Two equal arms hang a robot's washing unit from the chassis, so that it can swing up 15 degrees and down 3. Positions are ahead of and above the roller's axis.

- Pivot: a 6 mm pin at 64 ahead, 13 up. The arm hangs there in a slot 3.6 wide.
- Washing unit: a flat aluminium top 35.5 up that ends 35.5 ahead. It has holes for 2.9 mm screws at 9 and 23 ahead, 14 to the right of the arm's plane on both sides of the robot.
- Roof over the unit 63 up; over the passage to the pivot, from 43 ahead, 60 up. That passage is 7 wide.
- Load: a stalled roller pulls with 70 N fore and aft and 45 N up or down at the pivot. One arm may take it all.
- Constantly wet with detergent.
- 4,000 a year.

Wet work and a narrow slot point to thin stainless sheet: 2 mm of 304, laser-cut and folded once. With the screws on the same side for both arms, one part serves left and right.

The fold makes a flange, 28 mm long, that lies on the unit's top with two 3.2 mm holes. The upright web goes forward over the unit's front edge and then down to the pivot, where an eye with a 6.2 mm hole keeps 3.9 mm of metal at each side.

The web is weakest just past the flange, about 9.2 mm deep. There the moment is 70 x 33 + 45 x 33 = 3,800 N mm, and 3,800 / (2 x 9.2² / 6) gives about 135 MPa, roughly two thirds of the steel's yield.

The top edge is cut low enough to pass under both roofs at 15 degrees. The blanks are tumbled, which takes off the burrs.

CAD program (CadQuery, mm):

```python
"""Mop arm. x runs ahead of the roller's axis, y up from it, and z to the right from the middle of the web."""

import cadquery as cq

BOSS = {2.2: (5.5, 1.8, 2.5), 2.9: (6.5, 2.35, 3.2), 3.5: (7.5, 2.8, 3.9)}
UNDER_Z = 43
PIVOT_D = 6
BRACKET_T = 2
MOP_Y = -88
MOP_R = 30
HOOD_IN = 33
HOOD_T = 2.5
MOP_PIVOT_Y = -24
MOP_ARM_SCREWS = (9, 23)
MOP_ARM_RUN = (2, 30)
MOP_ARM_FLANGE = 21
MOP_ARM_SCREW_X = 14
MOP_PIVOT = (MOP_PIVOT_Y - MOP_Y, UNDER_Z - MOP_R)


def poly(points):
    """A closed outline. Each corner with a third number is rounded by it."""
    outline = [p[:2] for p in points]
    sketch = cq.Sketch().polygon(outline + outline[:1])
    for p in points:
        if len(p) > 2:
            corner = cq.selectors.NearestToPointSelector((p[0], p[1], 0))
            sketch = sketch.reset().vertices(corner).fillet(p[2])
    return sketch.reset()


def mop_arm_web():
    """The link's upright leg, from the bend on the hood's top down to the pivot."""
    (a, b), (a0, a1), low = MOP_PIVOT, MOP_ARM_RUN, HOOD_IN + HOOD_T + 2 * BRACKET_T
    outline = poly([(a0, low), (a1, low), (a1, low + 1.5, 1), (a1 + 6, low + 1.5, 2), (a - 18, b + 9, 4), (a - 7, b + 3, 3), (a - 7, b - 7, 5.5), (a + 7, b - 7, 6.5), (a + 7, b + 6, 6),
                    (a1 + 10, low + 12, 8), (a0, low + 7, 2)])
    return outline.push([MOP_PIVOT]).circle((PIVOT_D + 0.2) / 2, mode="s").reset()


top, half = HOOD_IN + HOOD_T, BRACKET_T / 2
end = top + 2 * BRACKET_T + 0.5

# the section of the bent sheet; its inner bend radius is the sheet's thickness
section = poly([
    (top, MOP_ARM_FLANGE),
    (top, -half, 2 * BRACKET_T),
    (end, -half),
    (end, half),
    (top + BRACKET_T, half, BRACKET_T),
    (top + BRACKET_T, MOP_ARM_FLANGE),
])
flange = (
    cq.Workplane("YZ", origin=(MOP_ARM_RUN[0], 0, 0))
    .placeSketch(section)
    .extrude(MOP_ARM_RUN[1] - MOP_ARM_RUN[0])
)
web = cq.Workplane("XY", origin=(0, 0, -half)).placeSketch(mop_arm_web()).extrude(BRACKET_T)
screws = (
    cq.Workplane("XZ", origin=(0, top, 0))
    .pushPoints([(a, MOP_ARM_SCREW_X) for a in MOP_ARM_SCREWS])
    .circle(BOSS[2.9][2] / 2)
    .extrude(-BRACKET_T)
)

result = flange.union(web).cut(screws)
```
